A 15.8 kg vertical-landing drone stands on two identical undercarriage pieces, one ahead of the other, each with a left and a right foot. Design that piece.

- It fits under the belly, against a flat seat 158.7 mm above the ground. The seat lies in a recess 160 mm long across the aircraft and 25.6 mm wide.
- The belly has two M4 threads, 35 mm either side of the centreline. Round each lies a rubber pad, 16 mm across the aircraft by 22 mm, squeezed to 1.7 mm.
- The feet should stand at least 300 mm apart.
- A level touchdown at 1 m/s must leave no permanent bend. Each piece then absorbs about 4 J.
- People lift the aircraft by hand near it, so no sharp edges.
- Grass, gravel and wet ground.
- 48 a year.

Four joules have to go somewhere, and a separate spring or damper would add parts and weight. The leg itself is the spring: one strip of 7075, 25 x 4 mm, bent into a bow from foot to foot. The middle between the bolts bends too, which adds travel.

Each side takes 2 J at about 150 N. With the foot 130 mm outboard of the bolt, that is 19.5 N m. The 4.5 mm bolt hole leaves 20.5 mm of width there, so the stress is about 360 MPa, below the yield of 7075-T6.

The strip is laser-cut from annealed 7075, bent at 60 degrees, and only then solution-treated, quenched and aged to T6. The inside radius is 20 mm, five times the thickness. Annealed sheet takes that easily, but 4 mm sheet already in T6 needs at least six times and could crack. The feet turn out flat to 189 mm from the centre, with toes rounded at 10 mm and a 5 mm hole in each. The outline's cut edges are broken by 0.3 mm for hands and for the paint. The rims of the four holes are broken by 0.3 mm too, on both faces: left as cut, they would be sharp to a finger, and the paint would lie thin on them.

The model, in CadQuery:

```python
"""Leg. A pair of legs: one bow from foot to foot."""

import math
import cadquery as cq

LEG_TOP = 157
LEG_W = 25
LEG_T = 4
LEG_SLOPE = 60
LEG_R = 5 * LEG_T  # inside radius; the strip is bent annealed and then hardened to T6, in which it could crack
LEG_KNEE, LEG_TOE, LEG_TOE_R, FOOT_HOLE = 64, 189, 10, (171, 5)
LEG_BREAK = 0.3  # the outline's cut edges and the holes' rims are broken all round, for the hand and the paint
LEG_BOLT_X = 35
LEG_ANKLE = LEG_KNEE + (LEG_TOP - LEG_T) / math.tan(math.radians(LEG_SLOPE))

shift = LEG_T / 2 * math.tan(math.radians(LEG_SLOPE / 2))
corners = [((LEG_KNEE + shift, LEG_TOP), LEG_R + LEG_T), ((LEG_ANKLE + shift, LEG_T), LEG_R), ((LEG_ANKLE - shift, 0), LEG_R + LEG_T), ((LEG_KNEE - shift, LEG_TOP - LEG_T), LEG_R)]

side = cq.Sketch().polygon([
    (0, LEG_TOP - LEG_T),
    corners[3][0],
    corners[2][0],
    (LEG_TOE, 0),
    (LEG_TOE, LEG_T),
    corners[1][0],
    corners[0][0],
    (0, LEG_TOP),
    (0, LEG_TOP - LEG_T),
])
for at, radius in corners:
    side = side.vertices(cq.selectors.NearestToPointSelector((*at, 0))).fillet(radius).reset()

part = (
    cq.Workplane("XZ", origin=(0, LEG_W / 2, 0))
    .placeSketch(side)
    .extrude(LEG_W)
    .edges("|Z and >X")
    .fillet(LEG_TOE_R)
    .edges("(not (|Y or |Z)) or (|Y and >X)")
    .chamfer(LEG_BREAK)
)

foot_hole = cq.Workplane("XY", origin=(FOOT_HOLE[0], 0, -1)).circle(FOOT_HOLE[1] / 2).extrude(11)
bolt_hole = cq.Workplane("XY", origin=(LEG_BOLT_X, 0, LEG_TOP - 10)).circle(4.5 / 2).extrude(11)

result = (
    part.cut(foot_hole)
    .cut(bolt_hole)
    .edges("%CIRCLE")
    .filter(lambda edge: edge.radius() < FOOT_HOLE[1])  # the holes' rims; all other arcs are larger
    .chamfer(LEG_BREAK)
    .mirror("YZ", union=True)
)
```
